A welding robot's waist is set to zero with a gauge that compares a mark on the turret with one on the base, and this part carries the base's mark. It sits on a machined face, centred 100 mm to the right of the waist axis and 100 mm ahead of it, over an M8 thread 12 mm deep; a 4 mm dowel stands 6 mm proud, 7 mm to the left of the thread and 7 mm behind it. The turret's underside sweeps 36 mm above the face, its marked edge stops 16 mm behind the thread at zero, and a stop under it sweeps out to 121 mm from the axis; the part sees only the gauge's touch and welding dust, and 1,000 are needed a year.

The mark should stand close to the turret's without being hit. I make the block 30 mm high, which leaves 6 mm under the turret, and 24 mm square. Its rear face then lies 4 mm ahead of the turret's marked edge, and its nearest corner, rounded to 3 mm, passes the stop with over 4 mm to spare.

The mark is a groove 4 mm wide and 2 mm deep, running in from the rear face. One M8 screw holds the block. Its head sits in a 10 mm counterbore, below the gauge's face, and 20 mm of steel lies under it. The dowel hole is 7 mm deep, so the dowel can't hold the block off its seat.

A single dowel leaves some turn: 0.5 mm of screw play at 9.9 mm is about 3°. The fitter squares the block before tightening, and zero is set afterwards. C45, milled in two set-ups and blackened, resists knocks from the gauge.

The part in OpenSCAD (millimetres):

```openscad
/* Index block. The datum for the gauge that sets the waist's zero. The turret passes over it.
The origin lies on the block's seat, on the axis of its screw: x to the right, y ahead, z up. */

$fn = 96;
eps = 0.01;

CLEAR = 9;  // for the M8 screw
MARK = [4, 2];  // width and depth of the zero marks: on each axis two of them line up at 0 degrees
INDEX_SIZE = [24, 30];
INDEX_GRIP = 20;  // under the head of its screw
INDEX_DOWEL = [-7, -7];
INDEX_RADIUS = 3;
HEAD = 14;
POINT = tan(20);

// A reamed hole, up from z = 0. The drill that goes first is 0.2 smaller and goes 1 deeper.
module reamed(d, depth) {
    pilot = d - 0.2;
    rotate_extrude()
        polygon([
            [0, -eps], [d / 2, -eps], [d / 2, depth],
            [pilot / 2, depth], [pilot / 2, depth + 1],
            [0, depth + 1 + POINT * pilot / 2]
        ]);
}

// Runs from the screw head's recess out through the front.
module zero_mark() {
    translate([-MARK[0] / 2, -INDEX_SIZE[0] / 2 - eps, INDEX_SIZE[1] - MARK[1]])
        cube([MARK[0], INDEX_SIZE[0] / 2, MARK[1] + eps]);
}

difference() {
    linear_extrude(INDEX_SIZE[1])
        offset(r = INDEX_RADIUS)
            square(INDEX_SIZE[0] - 2 * INDEX_RADIUS, center = true);

    // screw
    translate([0, 0, -eps])
        cylinder(d = CLEAR, h = INDEX_GRIP + 2);

    // dowel
    translate(INDEX_DOWEL)
        reamed(4, 7);

    // screw head
    translate([0, 0, INDEX_GRIP])
        cylinder(d = HEAD, h = INDEX_SIZE[1] - INDEX_GRIP + eps);

    zero_mark();
}
```
